Close the encoder at the motor's tail and let its cable out. Take x rearward from the cover's mouth, z up from the shaft.

The mouth presses a soft seal on the housing, which ends at x −0.6: a 38 mm round with 2.5 mm lobes about M2 threads at y ±9.5, z ±16.5. Inside, parts 33 mm across reach x 14.7 and a plug 19.9; its four wires need 6 mm more for a loop.

A separate cap holds the 6 mm cable. Its seat is a plane through z 21 at x 0, rising 24° rearward. The outlet lies 9 mm up it, with 1.8 mm thread-forming screws 7.2 mm to each side, 6.3 deep. The cap presses a rubber flange, 15.2 along × 9.2 across, on the seat. Below it a metal flange, 10 × 6.8, takes the cable's pull and must not turn.

Case 80 °C. Limits: x 40, z 35, y ±22. 20,000 a year.

The hood and its slanted seat call for moulding; flame-retardant PBT-GF30 stands the heat. The round sides and the rear wall are 1.5 mm thick and the flat underneath 1.1, the cover is 28 mm long, and its radius falls from 19 to 18 mm for draft. The hood's floor is over 4 mm thick, which gives the cap's screws their grip. It cools last and can sink or hold voids, so the gate belongs there, and the first mouldings must be cut open at the pilots.

The M2 screws run in tubes that reach the mouth, so their force goes straight to the seal and does not bow the rear wall. Three tabs on each side reach 0.8 mm over the housing and centre the cover.

Under the cap's seat two 1 mm ribs divide the hood into three channels. The middle one is 7.5 mm wide: the 6.8 mm metal flange fits but cannot turn, and the rubber flange rests on the ribs. Wires pass down through a slot, 8.6 × 6.6 mm, in the hood's floor.

The cap's pilots stand at 66° to the mould's opening. I drill them afterwards, 1.5 mm wide and to 6.9 below the seat, blind into bosses beside the upper tubes. The first 2.8 mm cross the open side channels, so the holes are 4.1 mm deep in the plastic and the screws grip 3.5. A jig must guide the drill down to the channels' floor, which it meets 24° off square.

CAD program (CadQuery, mm):

```python
"""Encoder cover."""

import math
import cadquery as cq

M2_CLEAR = 2.2
BODY_R = 19
LOBE_X, LOBE_Y, LOBE_R, LOBE_BLEND = 9.5, 16.5, 2.5, 2
TIE_SPOTS = [(sx * LOBE_X, sy * LOBE_Y) for sy in (1, -1) for sx in (1, -1)]
COVER_L = 28
COVER_WALL = 1.5
COVER_END_R, COVER_END_LOBE_R, COVER_EDGE, HOOD_EDGE = 18, 2.2, 1.8, 1
CHANNEL_R, CHANNEL_END_R = 1.42, 1.16  # the inside's lobes
TUBE_D, TUBE_END_D = 4.2, 4.8  # the M2 screws run in tubes that stand on the soft seal
COVER_RECESS_D, COVER_RECESS_L = 4.9, 2
TUBE_L = COVER_L - COVER_RECESS_L
TAB_ANGLES, TAB_W, TAB_T, TAB_AHEAD, TAB_BEHIND = (-30, 0, 30), 4.6, 1.1, 1.4, 1.7
HOOD_LEAN, HOOD_FRONT_Z, HOOD_REAR_Z, SEAT_ANGLE, SLOPE_ANGLE = 9.5, 21, 22.2, 24, 31
CAP_T, CAP_SCREW_Y, OUTLET_X = 3.7, 7.2, 9
HOOD_FLOOR_Z, HOOD_ROOF_Z, HOOD_RIB_Y, HOOD_RIB_T = 22, 27.5, 4.25, 1  # the hood's hollow
WIRE_SLOT_X, WIRE_SLOT_L, WIRE_SLOT_W = 9.7, 8.6, 6.6  # through the hood's floor
CAP_PILOT_D, CAP_PILOT_L, CAP_BOSS_Y, CAP_BOSS_Z = 1.5, 6.9, 6, 17  # the pilots end blind in bosses beside the upper tubes
SEAT = cq.Plane(cq.Location((0, 0, HOOD_FRONT_Z), (0, -SEAT_ANGLE, 0)))  # the cap's seat on the hood


def tan(angle):
    return math.tan(math.radians(angle))


def body_outline(radius=BODY_R, lobe=LOBE_R, hood=False):
    """The round body, flat above and below between its lobes. With hood, the upper flanks lean in and run on upward."""
    x, y = LOBE_X + lobe, LOBE_Y + lobe
    if hood:
        low, high = (x - (z - LOBE_Y) * tan(HOOD_LEAN) for z in (10, 35))
        right = [(x, -y), (x, 0), (low, 10), (high, 35)]
    else:
        right = [(x, -y), (x, y)]
    left = [(-px, py) for px, py in reversed(right)]
    return (
        cq.Sketch()
        .circle(radius)
        .rect(2 * radius + 2, 2 * LOBE_Y - 1, mode="i")
        .polygon(right + left + right[:1])
        .clean()
        .reset()
        .vertices()
        .filter(lambda v: abs(abs(v.X) - x) < 1e-4 and abs(abs(v.Y) - y) < 1e-4)
        .fillet(lobe)
        .reset()
        .vertices()
        .filter(lambda v: abs(math.hypot(v.X, v.Y) - radius) < 1e-4 and LOBE_X + 1 < abs(v.X) < radius - 1)
        .fillet(LOBE_BLEND)
        .reset()
    )


def rounded_rect(length, width, radius):
    return cq.Sketch().rect(length, width).vertices().fillet(radius).reset()


def above(plane, offset=0):
    """A block that covers everything above the plane."""
    return cq.Workplane(plane).workplane(offset=offset).box(200, 200, 100, centered=(True, True, False))


def at_screws(solid):
    """The solid at each of the four M2 screws, pointing to the rear."""
    return (
        cq.Workplane("YZ")
        .pushPoints(TIE_SPOTS)
        .eachpoint(lambda loc: solid.moved(loc), useLocalCoordinates=True)
    )


SLOPE = cq.Plane(cq.Location((COVER_L, 0, HOOD_REAR_Z), (0, SLOPE_ANGLE, 0)))  # the hood's rear slope
CAP_SCREW_SPOTS = [(OUTLET_X, CAP_SCREW_Y), (OUTLET_X, -CAP_SCREW_Y)]


def cover_skin():
    """Encoder cover and cap as one gabled solid."""
    front = body_outline(hood=True)
    rear = body_outline(COVER_END_R, COVER_END_LOBE_R, hood=True)
    return (
        cq.Workplane("YZ")
        .placeSketch(front, rear.moved(cq.Location((0, 0, COVER_L))))
        .loft(ruled=True)
        .faces(">X")
        .edges("not >Z")
        .fillet(COVER_EDGE)
        .cut(above(SLOPE))
        .cut(above(SEAT, CAP_T))
        .edges()
        .filter(lambda e: e.BoundingBox().zmin > HOOD_REAR_Z - 1e-3 and e.Center().x > 1)
        .fillet(HOOD_EDGE)
    )


def cover_room():
    """The inside of the encoder cover, less the screws' tubes and bosses and the pads behind their recesses."""
    rear_x = COVER_L - COVER_WALL
    front = body_outline(BODY_R - COVER_WALL, CHANNEL_R)
    rear = body_outline(COVER_END_R - COVER_WALL, CHANNEL_END_R)
    tube = cq.Solid.makeCone(TUBE_D / 2, TUBE_END_D / 2, TUBE_L)
    pad = cq.Solid.makeCylinder(COVER_RECESS_D / 2 + 1.2, 2 * COVER_WALL, cq.Vector(0, 0, TUBE_L - COVER_WALL))
    boss_z = CAP_BOSS_Z + LOBE_R / 2
    bosses = (
        cq.Workplane("YZ")
        .workplane(offset=rear_x)
        .pushPoints([(LOBE_X, boss_z), (-LOBE_X, boss_z)])
        .rect(2 * (LOBE_X - CAP_BOSS_Y), LOBE_R)
        .extrude(OUTLET_X - rear_x, taper=0.6)
    )
    return (
        cq.Workplane("YZ")
        .placeSketch(front, rear.moved(cq.Location((0, 0, rear_x))))
        .loft(ruled=True)
        .cut(at_screws(tube))
        .cut(at_screws(pad))
        .cut(bosses)
    )


def hood_room():
    """Three channels from the cap's seat to under the rear slope. The wires run in the middle one; the ribs beside it carry the cable's rubber flange."""
    half = LOBE_X + LOBE_R - (HOOD_FLOOR_Z - LOBE_Y) * tan(HOOD_LEAN) - COVER_WALL
    channels = (
        cq.Sketch()
        .push([(0, (HOOD_FLOOR_Z + HOOD_ROOF_Z) / 2)])
        .trapezoid(2 * half, HOOD_ROOF_Z - HOOD_FLOOR_Z, 90 - HOOD_LEAN)
        .reset()
        .push([(-HOOD_RIB_Y, HOOD_FLOOR_Z), (HOOD_RIB_Y, HOOD_FLOOR_Z)])
        .rect(HOOD_RIB_T, 2 * HOOD_ROOF_Z, mode="s")
        .reset()
    )
    return (
        cq.Workplane("YZ")
        .placeSketch(channels)
        .extrude(COVER_L - 2 * COVER_WALL, taper=0.6)
        .cut(above(SLOPE, -COVER_WALL))
    )


def wire_slot():
    return (
        cq.Workplane("XY", origin=(WIRE_SLOT_X, 0, LOBE_Y))
        .placeSketch(rounded_rect(WIRE_SLOT_L, WIRE_SLOT_W, 1))
        .extrude(HOOD_FLOOR_Z + 1 - LOBE_Y, taper=-1)
    )


def cover_tabs():
    """Three tabs on each side reach over the brake housing and centre the cover on it."""
    tab = (
        cq.Workplane("XZ", origin=((TAB_BEHIND - TAB_AHEAD) / 2, -BODY_R - TAB_T, 0))
        .placeSketch(rounded_rect(TAB_AHEAD + TAB_BEHIND, TAB_W, 0.7))
        .extrude(-2 * TAB_T)
    )
    tabs = cq.Workplane("XY")
    for angle in [a + side for a in TAB_ANGLES for side in (0, 180)]:
        tabs = tabs.add(tab.rotate((0, 0, 0), (1, 0, 0), angle))
    housing = cq.Workplane("YZ").circle(BODY_R + 0.05).extrude(-2 * TAB_AHEAD)
    return tabs.combine().cut(housing)


cover = cover_skin().cut(above(SEAT)).union(cover_tabs())
for hollow in (cover_room(), hood_room(), wire_slot()):
    cover = cover.cut(hollow)

pilots = cq.Workplane(SEAT).pushPoints(CAP_SCREW_SPOTS).circle(CAP_PILOT_D / 2).extrude(-CAP_PILOT_L)
recesses = (
    cq.Workplane("YZ")
    .workplane(offset=TUBE_L)
    .pushPoints([(x + math.copysign(2, x), y) for x, y in TIE_SPOTS])
    .slot2D(4 + COVER_RECESS_D, COVER_RECESS_D)
    .extrude(COVER_RECESS_L)
)
cover = cover.cut(pilots).cut(recesses)

# two core pins meet in each tube
front_pin = cq.Solid.makeCone(M2_CLEAR / 2 + 0.12, M2_CLEAR / 2, TUBE_L / 2)
rear_pin = cq.Solid.makeCone(M2_CLEAR / 2, M2_CLEAR / 2 + 0.12, TUBE_L / 2, cq.Vector(0, 0, TUBE_L / 2))
cover = cover.cut(at_screws(rear_pin)).cut(at_screws(front_pin))

result = cover
```
